- Foot of a 1.6 m, 21 kg indoor figure. Datum: plate centre, +y to the back, angles from +x.
- Column at (0, -64), held by one M8 screw from below. Its brackets take M6 bolts 55 and 109 mm from the column's centre, in four directions.
- Eight levelling feet in rivet nuts (11 mm holes) on a 544 mm circle, from 22.5° in steps of 45°.
- Three jacks, M20 x 1.5, on a 470 mm circle at 45°, 135° and 270°.
- A skirt of 576 mm bore rests on the rim. Its six hooks reach in to 278 mm radius, span 6.5°, drop past the rim and turn 5° under it. Seated, they start at 0°, 50°, 130°, 180°, 230° and 310°. An M5 screw at (0, 258) locks them.
- Cooling air for three motors enters from below.
- Anchored at the jacks, it takes a 200 N push 1,235 mm above the floor. Unanchored, weight low down helps it stand.
- Two people carry it by hand. One a year.

Weight is wanted low down, so the plate is steel: about 7 kg at 4 mm, where aluminium would give 2.5 kg. One laser-cut disc needs no tool for a single piece.

The disc is 574 mm across, which leaves 1 mm a side in the skirt's bore and 9.5 mm of plate outside the feet's holes. Six notches, each 7.4° wide and cut in to 277 mm radius, let the hooks drop through; after the 5° turn their toes lie under solid rim.

Three 106 mm holes let air in and serve as handles. Their edges and the rim are chamfered 0.5 mm on both faces.

The M5 and M20 threads are cut straight into the plate. Four millimetres give the M20 x 1.5 fewer than three turns, so each jack also needs a lock nut. With the jacks anchored, a 250 N push is estimated to bend the plate to 90 MPa against a yield of 235, still to be tested.

The model, in build123d:

```python
"""Base plate."""

import math
from build123d import *

HOOK_R = 278
HOOK_ANGLES = [a + turn for turn in (0, 180) for a in (0, 50, 130)]
HOOK_POST = 2
HOOK_TURN = 5
LOCK_R = 258
BASE_D = 574
BASE_T = 4
FOOT_R = 272
FOOT_ANGLES = [22.5 + 45 * k for k in range(8)]
AIR_R, AIR_ANGLES, AIR_HOLE = 190, (90, 228, 312), 106  # air comes in here; the plate is carried by them too
ANCHOR_R = 235
ANCHOR_ANGLES = (45, 135, 270)
JACK_D = 20
SLOT_HOLE_D = 7
RIVET_NUT_D = 11
COLUMN = 30
COLUMN_Y = -64
GUSSET_HOLES = (40, 94)
EDGE = 0.5


def around(radius, angles):
    """Points on a circle, or on an ellipse of two radii."""
    a, b = radius if isinstance(radius, tuple) else (radius, radius)
    return [(a * math.cos(math.radians(t)), b * math.sin(math.radians(t))) for t in angles]


def rod(plane, points, d, length):
    """Round bosses or holes from a plane along its z (back from it, if the length is negative)."""
    return [Solid.make_cylinder(d / 2, abs(length), Plane(plane.from_local_coords((*p, min(length, 0))), plane.x_dir, plane.z_dir)) for p in points]


def wedge(first, last, radius=BASE_D):
    """What lies between two angles about the figure's axis."""
    with BuildSketch() as sketch:
        Polygon((0, 0), *around(radius, (first, (first + last) / 2, last)), align=None)
    return sketch.sketch


FEET, JACKS = around(FOOT_R, FOOT_ANGLES), around(ANCHOR_R, ANCHOR_ANGLES)
GUSSET_BOLTS = [(x, COLUMN_Y + y) for h in GUSSET_HOLES for x, y in around(COLUMN / 2 + h, (0, 90, 180, 270))]


def base_outline():
    """The plate as it is cut, with a notch for each hook of the skirt."""
    with BuildSketch() as notches:
        add([wedge(a - HOOK_TURN - 0.3, a + HOOK_POST + 0.1) for a in HOOK_ANGLES])
        Circle(HOOK_R - 1, mode=Mode.SUBTRACT)
    with BuildSketch() as plate:
        Circle(BASE_D / 2)
        add(notches.sketch, mode=Mode.SUBTRACT)
        for d, points in ((9, [(0, COLUMN_Y)]), (RIVET_NUT_D, FEET), (SLOT_HOLE_D, GUSSET_BOLTS), (AIR_HOLE, around(AIR_R, AIR_ANGLES))):
            with Locations(*points):
                Circle(d / 2, mode=Mode.SUBTRACT)
    return plate.sketch


def handled_edges(face):
    """The base plate's rim, and the air holes by which it is carried."""
    return [face.outer_wire(), *face.inner_wires().sort_by(SortBy.LENGTH)[-len(AIR_ANGLES):]]


outline = base_outline()
with BuildPart() as part:
    extrude(outline, amount=BASE_T)
    chamfer([edge for face in part.faces().filter_by(Plane.XY) for wire in handled_edges(face) for edge in wire.edges()], EDGE)
    add(rod(Plane.XY, [(0, LOCK_R)], 5, BASE_T), mode=Mode.SUBTRACT)  # M5
    add(rod(Plane.XY, JACKS, JACK_D, BASE_T), mode=Mode.SUBTRACT)  # M20 x 1.5

result = part.part
```
